Between the dial and the glass of a round gauge there is a visible gap that needs a clean wall. The same piece has to centre the soft gasket under the glass, which otherwise wanders while the front is being fitted.

Take heights from the dial's face. The dial is 91 mm in diameter and sits in a case of 93 mm bore, whose rim is at 4.9. The gasket lies on that rim: sponge, 92 mm bore, 3 mm thick when free. Once the front is on, the underside of the glass is at 7.0, and the glass must rest on the gasket alone. The front's opening is 88 mm. The pointer sweeps to 40 mm radius. No load beyond vibration; 10,000 a year.

This is a light wall with no load, so thin sheet is enough. It is drawn as a shallow cup from 0.5 mm aluminium 3003, which draws easily. The floor is then punched out at 87.5 mm, leaving a narrow inward flange that rests on the dial's edge. The pointer passes 3.75 mm inside it.

The wall is 92.4 mm outside, 0.3 mm clear of the case all round. The gasket's 92 mm bore stretches slightly over it and steadies it.

At 6.5 mm high, the ring stands 1.6 mm above the case's rim, enough to hold the gasket central. It stops 0.5 mm below the glass, so the glass bears only on sponge. The corner has a 1 mm inside radius, twice the sheet's thickness, so the cup draws without tearing. Paint gives it a clean face behind the glass.

The model, in build123d:

```python
"""Spacer ring."""

from build123d import *

SPACER_BORE, SPACER_H = 87.5, 6.5
SPACER_D, SPACER_T, SPACER_BEND = 92.4, 0.5, 1  # it stands above the case's rim and centres the rim gasket, whose bulge steadies it


def sheet_corner(section, inside, r, thickness):
    """Rounds both sides of a corner in a sheet's section."""
    fillet(section.vertices().sort_by_distance(inside)[1], r + thickness)
    fillet(section.vertices().sort_by_distance(inside)[0], r)


def spacer_section():
    """A cup, before its floor is punched out."""
    outer, inner = SPACER_D / 2, SPACER_D / 2 - SPACER_T
    with BuildSketch() as section:
        Polygon((0, 0), (outer, 0), (outer, SPACER_H), (inner, SPACER_H), (inner, SPACER_T), (0, SPACER_T), align=None)
        sheet_corner(section, (inner, SPACER_T), SPACER_BEND, SPACER_T)
    return section.face()


with BuildPart() as spacer:
    revolve(Plane.XZ * spacer_section())
    Hole(SPACER_BORE / 2)

result = spacer.part
```
